A welding robot carries its wire spool on one side of its turning column. The stand holds the spool's axle and, above it, the post of the wire guide.

- Datum: the middle of four M10 threads in the column's upright face, 84 mm apart across and 30 mm in height, seen from the column.
- Spool axle: 85 mm to the left and 211 mm up, with three M8 threads on a 44 mm circle. The spool's cover has two M5 screws, 94 mm apart, 10 mm to the right of the axle.
- Guide post: 191 mm to the left and 391 mm up, held by one M8.
- Spool, holder and cover weigh 17 kg; their weight acts 68 mm in front of the stand. Turning adds about 50 N outward.
- A motor stands behind, 6 mm short of the face's plane.
- Hands reach past the edges when spools are changed.
- 400 a year.

All three mountings can lie in one plane, and the motor leaves only 6 mm behind it. A flat plate passes the motor without a bend, so the stand is laser-cut from 9.53 mm S235.

The spool's weight bends the plate outward with 17 × 9.81 × 0.068 = 11 N·m, and turning adds about 50 N × 0.2 m = 10. Just above the column the plate is about 110 mm wide: 21,000 / (110 × 9.53² / 6) = 13 MPa. The thickness is there to keep the spool from swaying.

Above the axle the plate narrows to a 40 mm arm that slants up to the guide post, where the load is only the wire's pull. The two inner corners are rounded by 12 and 60 mm.

Both rims have a 0.5 mm chamfer for the hands. The cover's M5 threads are tapped in the plate; the other holes are plain. It is painted black.

CAD program (CadQuery, mm):

```python
"""Spool stand; its arm carries the wire guide. Seen from the column, x points right and y up; the middle of the four M10 threads lies at x = 0, y = 262. The spool's side is z = 0."""

import math
import cadquery as cq

EDGE = 0.5
CLEAR = {3: 3.4, 4: 4.5, 5: 5.5, 6: 6.6, 8: 9, 10: 11, 12: 13.5, 16: 18}


def polar(r, angle, centre=(0, 0)):
    return (centre[0] + r * math.cos(math.radians(angle)), centre[1] + r * math.sin(math.radians(angle)))


STAND_SCREWS = [(42, 277), (-42, 277), (-42, 247), (42, 247)]
SPOOL_AT = (-85, 473)
STAND_T, GUIDE_AT, GUIDE_ANGLE, GUIDE_WIDTH = 9.53, (-191, 653), 133.5, 40
AXLE_PCD = 44
DISH_SCREWS = [(10, 47), (10, -47)]

half = GUIDE_WIDTH / 2
upper, lower = [polar(half, GUIDE_ANGLE + side, GUIDE_AT) for side in (-90, 90)]

# x, y and radius of each corner, from the lower side of the arm round to its upper side
stand = [
    (*polar(-165, GUIDE_ANGLE, lower), 12),
    (-124, 488, 30),
    (-112, 436, 30),
    (-58, 330, 60),
    (-58, 232, 8),
    (58, 232, 8),
    (58, 300, 30),
    (*polar(-270, GUIDE_ANGLE, upper), 60),
]

plate = (
    cq.Workplane("XY")
    .moveTo(*upper)
    .threePointArc(polar(half, GUIDE_ANGLE, GUIDE_AT), lower)
    .polyline([(x, y) for x, y, r in stand], includeCurrent=True)
    .close()
    .extrude(STAND_T)
)
for x, y, r in stand:
    plate = plate.edges(cq.selectors.NearestToPointSelector((x, y, STAND_T / 2))).fillet(r)
plate = plate.faces("<Z or >Z").edges().chamfer(EDGE)

plate = (
    plate.faces(">Z").workplane(origin=(0, 0, STAND_T))
    .pushPoints(STAND_SCREWS).hole(CLEAR[10])
    .pushPoints([GUIDE_AT]).hole(CLEAR[8])
)
plate = (
    plate.faces(">Z").workplane(origin=(*SPOOL_AT, STAND_T))
    .polarArray(AXLE_PCD / 2, 0, 360, 3).hole(CLEAR[8])
    .pushPoints(DISH_SCREWS).hole(5)  # M5
)

result = plate
```
